An ornament is wanted to mark the crown of an arched cornice on a painted wall cupboard, 60 a year, seen from the front and carrying only its own weight and the odd knock indoors. Radii are from the arch's centre and heights from the face of the front frame: the cornice stands 28 mm proud from radius 270 to 257 and 25 mm to 249, falls in a hollow of 30 mm radius to 14 mm at 226, stays there to 214, and ends with an 11 mm band at 205. Below that the frame's face is bare, and above 270 there is nothing behind.

The block must look as if it locks the arch, and it must sit firmly on a stepped moulding. I make it in pine and notch its back to the cornice's own profile, with 0.6 mm of room at the lower steps and 0.2 mm at the top. The raised faces touch and take the glue. A lip nearly 7 mm thick hooks over the cornice's top edge, and the foot rests on the bare frame below.

The front has three steps, 96, 89 and 83 mm wide and 40, 37 and 34 mm proud. They leave at least 9 mm of wood over the cornice. Below them the sides sweep in to a 48 mm waist, and a hollow leads down to a bevelled foot.

Every step opens to the front, so a router reaches all of it but the sharp inner corners where the sides step in, two on each side; these are squared with a chisel. The notch needs a second set-up from behind, which is acceptable at 60 a year.

The part in CadQuery (millimetres):

```python
"""Keystone. Notched over the cornice's crown; the origin is the arch's centre."""

import math
import cadquery as cq

ARCH_R = 270
FASCIA, FILLET, COVE, BAND = (13, 28), (21, 25), (56, 14), (65, 11)  # each member's lower edge below the top, and its projection
COVE_R = 30
STONE_STEPS = [(277, 48, 40), (267, 44.5, 37), (254, 41.5, 34)]  # upper radius, half width and projection
STONE_NECK_R, STONE_WAIST, STONE_WAIST_Y, STONE_FACE = 245, 24, 214, 24
STONE_KNEE, STONE_FOOT, STONE_FOOT_OUT = (25, 203), (19, 192), 18
STONE_SIDE_R, STONE_COVE_R = 32, 35
STONE_PLAY = 0.6  # in its notch
SWEEP = 30  # degrees of arch, wider than the stone


def cove_run(radius, rise):
    return math.sqrt(rise * (2 * radius - rise))


def cornice(play=0):
    """Height below the top, and projection. play eases the cove and the steps for the keystone's notch."""
    fascia, fillet_, cove, band = (-d - play for d, _ in (FASCIA, FILLET, COVE, BAND))
    hollow = (fillet_ - cove_run(COVE_R, FILLET[1] - COVE[1]), COVE[1])
    return (
        cq.Workplane("YZ", origin=(0, ARCH_R, 0))
        .polyline([hollow, (cove, COVE[1]), (cove, BAND[1]), (band, BAND[1]), (band, 0), (play / 3, 0), (play / 3, FASCIA[1]),
                   (fascia, FASCIA[1]), (fascia, FILLET[1]), (fillet_, FILLET[1])])
        .radiusArc(hollow, COVE_R)
        .close()
        .revolve(SWEEP, (-ARCH_R, 0), (-ARCH_R, 1))
    )


def stone_face():
    """Radius and projection of the keystone's face: three steps, a cove and a bevelled foot."""
    out = STONE_STEPS[-1][2]
    steps = [(radii[k + end], step[2]) for k, step in enumerate(STONE_STEPS) for end in (0, 1)]
    hollow = (STONE_NECK_R - cove_run(STONE_COVE_R, out - STONE_FACE), STONE_FACE)
    return (
        cq.Workplane("YZ")
        .polyline([hollow, (STONE_KNEE[1], STONE_FACE), (STONE_FOOT[1] - 1, STONE_FOOT_OUT), (STONE_FOOT[1] - 1, 0), (radii[0], 0), *steps])
        .radiusArc(hollow, STONE_COVE_R)
        .close()
        .revolve(SWEEP, (0, 0), (0, 1))
    )


radii = [r for r, _, _ in STONE_STEPS] + [STONE_NECK_R]
edge = [(w, math.sqrt(radii[k + end] ** 2 - w**2)) for k, (_, w, _) in enumerate(STONE_STEPS) for end in (0, 1)]

outline = cq.Workplane("XY").polyline(
    [(STONE_WAIST, STONE_WAIST_Y), STONE_KNEE, STONE_FOOT, (0, STONE_FOOT[1]), (0, radii[0] + 1), (edge[0][0], radii[0] + 1), edge[1]]
)
for k in (1, 2):
    outline = outline.radiusArc(edge[2 * k], -radii[k]).lineTo(*edge[2 * k + 1])
outline = (
    outline.radiusArc((STONE_WAIST, STONE_WAIST_Y), -STONE_SIDE_R)
    .close()
    .extrude(STONE_STEPS[0][2])
    .mirror("YZ", union=True)
)

stone = (
    stone_face()
    .cut(cornice(STONE_PLAY))
    .rotate((0, 0, 0), (0, 0, 1), -SWEEP / 2)
    .intersect(outline)
)

result = stone
```
